A robot's gripper tilts through 90 degrees, from facing forward to facing down, on a hub 40 mm in diameter; two of these parts, 28 mm apart, join that hub, an air cylinder's rod and the gripper's mounting disc. Seen from the side with the gripper forward, the rod's 16 mm pin lies 72 mm ahead of the pivot and 72 mm above it, with its 27 mm wide eye between the two, and the disc, 150 mm across, has its back face 63 mm ahead and its centre 30 mm below. The cylinder pushes with 3 kN on the pair, a fixed plate overhead has its underside 55 mm above the pivot from 13 mm ahead to 53 mm behind, and the yearly need is 120.

Hub, pin and disc all lie in one plane, so each lever is a flat profile: 15 mm S235, laser-cut, then welded to hub and disc.

The hub's hole is 40.1 mm, which lets the lever slide on before welding. In 15 mm plate a laser may miss that size by 0.3 mm, so the hole is cut at 39 mm and bored to 40.1 mm. A 30 mm radius round it leaves 10 mm of metal. The eye has a 17 mm radius round its 16 mm hole, 9 mm of metal, and each lever's 1.5 kN gives 1,500/(16 × 15) = 6 MPa in the hole. Welding may pull the two levers apart, so both eyes are cut at 15 mm, and drilled and reamed in line to 16 mm afterwards.

The front edge is straight and 118 mm long, and gives the disc about 110 mm of weld. The eye stands ahead of that edge, but the lever's underside there starts 48 mm above the pivot, 3 mm over the disc's top. From hub to eye the upper edge slopes up and passes the overhead plate's front corner with 5 mm to spare.

CAD program (OpenSCAD, mm):

```openscad
// Wrist lever. Origin on the wrist's axis; X points backward.

$fn = 96;

WRIST_LEVER = 72;
ROD_PIN = 16;
HUB_D = 40;
LEVER_T = 15;
GRIPPER_AHEAD = 75;
GRIPPER_PLATE_T = 12;

eye = [-WRIST_LEVER, WRIST_LEVER];
seat = GRIPPER_PLATE_T - GRIPPER_AHEAD;

function polar(r, degrees) = [r * cos(degrees), r * sin(degrees)];

module outline() {
    polygon([
        polar(30, 50),
        eye + polar(17, 50),
        eye + polar(17, 230),
        [seat, 48],
        [seat, -70],
        [seat + 15, -70],
        polar(30, -55)
    ]);
    circle(30);
    translate(eye) circle(17);
}

module lever() {
    linear_extrude(LEVER_T)
        difference() {
            outline();
            circle(d = HUB_D + 0.1);
            translate(eye) circle(d = ROD_PIN);
        }
}

lever();
```
